This part is the backbone of a small racing quadcopter: it joins four motors, the flight boards, the camera and the battery. Positions are x aft and y sideways from the centre of the motor square, in mm.

- Motors: on a 145 mm diagonal, M2 holes on 9 to 12 mm circles, shaft clip under 4.8 across.
- Boards: M2 holes at 20 x 20, centred on x 13.5.
- Roof posts, M3: (-3.5, ±10) and (45.5, 0). Nose bracket, M3: (-34, ±8.7).
- Camera mount: two M2.5 screws at y ±6, sliding from x -24.6 at least 10 aft.
- A battery lies against the underside, held by a 15 mm strap; M3 heads mustn't stand proud.
- Each motor lifts 4.6 N. A crash puts 100 N on one motor position.
- At most 32 g, at low material cost, with no tooling.
- 100 a year.

Everything mounts on one plane, so a flat plate with four arms does the job without tooling. I route it from glass-cloth phenolic, about 350 MPa in bending and far cheaper than carbon, with the weave along the arms.

The arms are 7 mm wide and 51 mm long from root to motor axis. At 4 mm thick, 100 N gives 5,100/18.7 = 273 MPa in the plain arm with the body held. At 3 mm it would be 486 MPa. At 5 mm the plate would pass 32 g.

Tie slots beside the front arm roots would cut into that margin: I estimate cracking there at 80 N, 20 N short of the knock. So the plate has none, and ties go round the arms instead. The root is solid and wider than the arm, so the 273 MPa governs and the arm holds to about 128 N, for under 0.3 g more.

Each motor pad has four radial slots that span both bolt circles. Countersinks keep the M3 heads inside the plate. The camera mount's M2.5 button heads still stand 1.4 mm below it, and the boards' M2 heads or nuts about 2 mm, where a crash could drive them into the battery. So I put a 3 mm pad of firm rubber between plate and battery, with holes over the boards' screws and slots along the whole travel of the camera mount's; foam would squash until the heads touch. The pad is a separate piece, left out of the model below; at 60 x 26 mm it adds about 5 g to the craft. Long slots let the camera mount slide, and side wings hold the strap slots. Windows save mass, with a 3 mm X brace across the middle one. Inside corners are at least 1.1 mm, for a 2 mm cutter.

The part in build123d (millimetres):

```python
"""Base plate."""

from math import radians, sin, sqrt, tan
from build123d import *

M3 = 3
M3_CLEAR = 3.2
M2_CLEAR = 2.2
M2_5 = 2.5
FLAT_H = 1.65
INSIDE_R = 1.1  # smallest inside corner of the routed plates
BASE_T = 4
MOTOR_DIAGONAL = 145
MOTOR_R = MOTOR_DIAGONAL / 2
ARM_ANGLES = (45, 135, 225, 315)
ARM_W, ARM_ROOT_R = 7, 3.5
BODY_HALF, BODY_REAR_X = 12.5, 40.3
WING_HALF, WING_Y = 7.8, 21.3
NOSE_BOLT_X, NOSE_R = -34, 3.8
NOSE_BOLT_Y = BODY_HALF - NOSE_R
TAIL_X, TAIL_R, TAIL_TAPER = 45.5, 3.8, 14
STACK = 20  # standard 20 x 20 flight board pattern
STACK_M2_X = 13.5  # a 27 mm board clears the standoffs by 1 at a flat and 0.6 at a corner
STACK_BOLTS = [(STACK_M2_X + x * STACK / 2, y * STACK / 2) for x in (-1, 1) for y in (-1, 1)]
STACK_M3_X = 6.5  # the same square for M3: the standoffs take its front holes, the rear two are spare
POST_X, POST_Y = STACK_M3_X - STACK / 2, STACK / 2
LUG_X = STACK_M3_X + STACK / 2
POSTS = ((POST_X, -POST_Y), (POST_X, POST_Y), (TAIL_X, 0))
NOSE_BOLTS = ((NOSE_BOLT_X, -NOSE_BOLT_Y), (NOSE_BOLT_X, NOSE_BOLT_Y))
SINK_D = 6  # the M3 screws' heads lie inside the plate, so that the battery's rubber pad lies flat
POST_HEAD_SINK, NOSE_HEAD_SINK = 0.2, 0.9  # the nose screws end flush with their nuts
POST_LAND, NOSE_LAND = (sink + FLAT_H - (SINK_D - M3) / 2 for sink in (POST_HEAD_SINK, NOSE_HEAD_SINK))
BRACE_X, BRACE_W = 5.5, 3
BAY_FRONT_X, BAY_REAR_X, BAY_HALF, BAY_FRONT_R = -5.5, 14.3, 8.6, 2
BAY_CUT_X, BAY_CUT_Y = 6.2, 5.3  # the side windows' front corners give way to the board screws
SPINE_HALF, REAR_WINDOW_Y = 1.7, 9.2
REAR_WINDOWS = (  # corners as x, y, radius
    ((16, SPINE_HALF, 1.8), (21.3, SPINE_HALF, 1.8), (23, 7, 1.8), (17.7, 7, 1.8)),
    ((23.9, SPINE_HALF, INSIDE_R), (26.9, SPINE_HALF, INSIDE_R), (29.7, REAR_WINDOW_Y, INSIDE_R), (26.7, REAR_WINDOW_Y, INSIDE_R)),
    ((29.5, SPINE_HALF, INSIDE_R), (40.3, SPINE_HALF, INSIDE_R), (36.6, 5.3, 1.5), (37, REAR_WINDOW_Y, INSIDE_R), (32.2, REAR_WINDOW_Y, 1.5)),
)
STRAP_SLOT = ((-9.5, 13.6, 1.5), (9.5, 13.6, 1.5), (6.3, 17.9, 1.5), (-6.3, 17.9, 1.5))  # for 15 mm webbing
CAMERA_SLOT_PITCH, CAMERA_SLOT_W, CAMERA_SLOT_REAR_X = 6, 3, -8.3
PAD_HALF, PAD_WIDEST_X, PAD_TIP_X, PAD_TIP_R = 8.4, -0.5, 12.4, 6
PAD_NECK_X = -16.5
MOTOR_CIRCLES = (9, 12)  # standard M2 bolt circles of 11xx to 14xx motors
SHAFT_HOLE, TIP_HOLE, TIP_HOLE_X = 4.8, 3.5, 7.4
FOOT_FRONT_X, FOOT_REAR_X = -29.6, -19.6
FOOT_BOLT_X = (FOOT_FRONT_X + FOOT_REAR_X) / 2  # two screws through the base's slots, into clinch nuts in the foot
CAMERA_SLOT_FRONT_X = FOOT_BOLT_X - M2_5 / 2  # the screws stand at the slots' front ends


def nearest(sketch, point):
    return min(sketch.vertices(), key=lambda v: (v.X - point[0]) ** 2 + (v.Y - point[1]) ** 2)


def rounded(corners):
    """A polygon through corners (x, y, radius)."""
    points = [c[:2] for c in corners]
    if sum(a[0] * b[1] - a[1] * b[0] for a, b in zip(points, points[1:] + points[:1])) < 0:
        points.reverse()
    with BuildSketch() as shape:
        Polygon(*points, align=None)
        for x, y, radius in corners:
            if radius:
                fillet(nearest(shape, (x, y)), radius)
    return shape.sketch


def flipped(corners):
    """The same corners on the other side of the centre line."""
    return [(x, -y, radius) for x, y, radius in reversed(corners)]


def pad_nose(half, tip_x):
    """The outer half of a motor pad's egg: a flank that runs into the tip's radius, on each side."""
    tip_r = PAD_TIP_R + half - PAD_HALF
    run = tip_x - tip_r - PAD_WIDEST_X
    flank_r = (run**2 + half**2 - tip_r**2) / (2 * (half - tip_r))
    share = flank_r / (flank_r - tip_r)
    x, y = PAD_WIDEST_X + run * share, half - flank_r + (flank_r - half) * share
    with BuildLine() as line:
        RadiusArc((PAD_WIDEST_X, half), (x, y), flank_r)
        ThreePointArc((x, y), (tip_x, 0), (x, -y))
        RadiusArc((x, -y), (PAD_WIDEST_X, -half), flank_r)
    return line.line


def pad_outline(inset=0.0):
    """A motor pad from its neck to its tip."""
    half, neck = PAD_HALF - inset, ARM_W / 2 - inset
    nose = pad_nose(half, PAD_TIP_X - inset)
    with BuildSketch() as pad:
        with BuildLine():
            add(nose)
            for side in (1, -1):
                waist = ((PAD_WIDEST_X + PAD_NECK_X) / 2, side * (half + neck) / 2)
                TangentArc((PAD_WIDEST_X, side * half), waist, tangent=(-1, 0))
                TangentArc((PAD_NECK_X, side * neck), waist, tangent=(1, 0))
            Line((PAD_NECK_X, neck), (PAD_NECK_X, -neck))
        make_face()
    return pad.sketch


def motor_slots(width):
    """Four radial slots that span both bolt circles."""
    with BuildSketch() as slots:
        with PolarLocations(sum(MOTOR_CIRCLES) / 4, 4, start_angle=45):
            SlotCenterToCenter((MOTOR_CIRCLES[1] - MOTOR_CIRCLES[0]) / 2, width)
    return slots.sketch


def base_outline():
    """Body, strap wings, tail and four arms with their pads."""
    edge = ARM_W / sqrt(2)  # an arm's edge, measured along x from its diagonal
    neck = (MOTOR_R + PAD_NECK_X) / sqrt(2)
    notch = (WING_HALF + WING_Y - edge) / 2
    arm = [(BODY_HALF + edge, BODY_HALF, ARM_ROOT_R), (neck + edge / 2, neck - edge / 2, 0), (neck - edge / 2, neck + edge / 2, 0), (notch, notch + edge, 1.5), (WING_HALF, WING_Y, 2)]
    apex = TAIL_X + TAIL_R / sin(radians(TAIL_TAPER))
    half = [
        (BODY_REAR_X, (apex - BODY_REAR_X) * tan(radians(TAIL_TAPER)), 1.5), (BODY_REAR_X, BODY_HALF, 2),
        *arm, *[(-x, y, radius) for x, y, radius in reversed(arm)],
        (NOSE_BOLT_X - NOSE_R, BODY_HALF, NOSE_R),
    ]
    body, pad = rounded([(apex, 0, TAIL_R), *half, *flipped(half)]), pad_outline()
    with BuildSketch() as outline:
        add(body)
        with PolarLocations(MOTOR_R, len(ARM_ANGLES), ARM_ANGLES[0]):
            add(pad)
    return outline.sketch


def base_windows():
    """The X-braced bay, the rear windows and the slots for strap and camera bracket."""
    gap, r = BRACE_W / sqrt(2), INSIDE_R
    front, rear = BRACE_X - gap - BAY_FRONT_X, BAY_REAR_X - BRACE_X - gap
    ends = [
        [(BRACE_X - gap, 0, r), (BAY_FRONT_X, front, BAY_FRONT_R), (BAY_FRONT_X, -front, BAY_FRONT_R)],
        [(BRACE_X + gap, 0, r), (BAY_REAR_X, -rear, r), (BAY_REAR_X, rear, r)],
    ]
    side = [(BRACE_X, gap, r), (BRACE_X + BAY_HALF - gap, BAY_HALF, r), (BAY_CUT_X, BAY_HALF, 2), (BRACE_X - BAY_CUT_Y + gap, BAY_CUT_Y, r)]
    pairs = [side, STRAP_SLOT, *REAR_WINDOWS]
    shapes = [rounded(corners) for corners in (*ends, *pairs, *map(flipped, pairs))]
    with BuildSketch() as windows:
        add(shapes)
        with Locations(((CAMERA_SLOT_FRONT_X + CAMERA_SLOT_REAR_X) / 2, 0)), GridLocations(0, CAMERA_SLOT_PITCH, 1, 3):
            SlotOverall(CAMERA_SLOT_REAR_X - CAMERA_SLOT_FRONT_X, CAMERA_SLOT_W)
    return windows.sketch


outline, windows, slots = base_outline(), base_windows(), motor_slots(M2_CLEAR)
with BuildPart() as plate:
    with BuildSketch():
        add(outline)
        add(windows, mode=Mode.SUBTRACT)
        with PolarLocations(MOTOR_R, len(ARM_ANGLES), ARM_ANGLES[0]):
            add(slots, mode=Mode.SUBTRACT)
    extrude(amount=BASE_T)
    with PolarLocations(MOTOR_R, len(ARM_ANGLES), ARM_ANGLES[0]):
        Hole(SHAFT_HOLE / 2)
    with PolarLocations(MOTOR_R + TIP_HOLE_X, len(ARM_ANGLES), ARM_ANGLES[0]):
        Hole(TIP_HOLE / 2)
    with Locations(*STACK_BOLTS):
        Hole(M2_CLEAR / 2)
    with Locations((LUG_X, POST_Y), (LUG_X, -POST_Y)):
        Hole(M3_CLEAR / 2)
    for bolts, land in ((POSTS, POST_LAND), (NOSE_BOLTS, NOSE_LAND)):
        with Locations(*bolts), Locations(Location((0, 0, land), (180, 0, 0))):
            CounterSinkHole(M3_CLEAR / 2, SINK_D / 2, counter_sink_angle=90)

result = plate.part
```
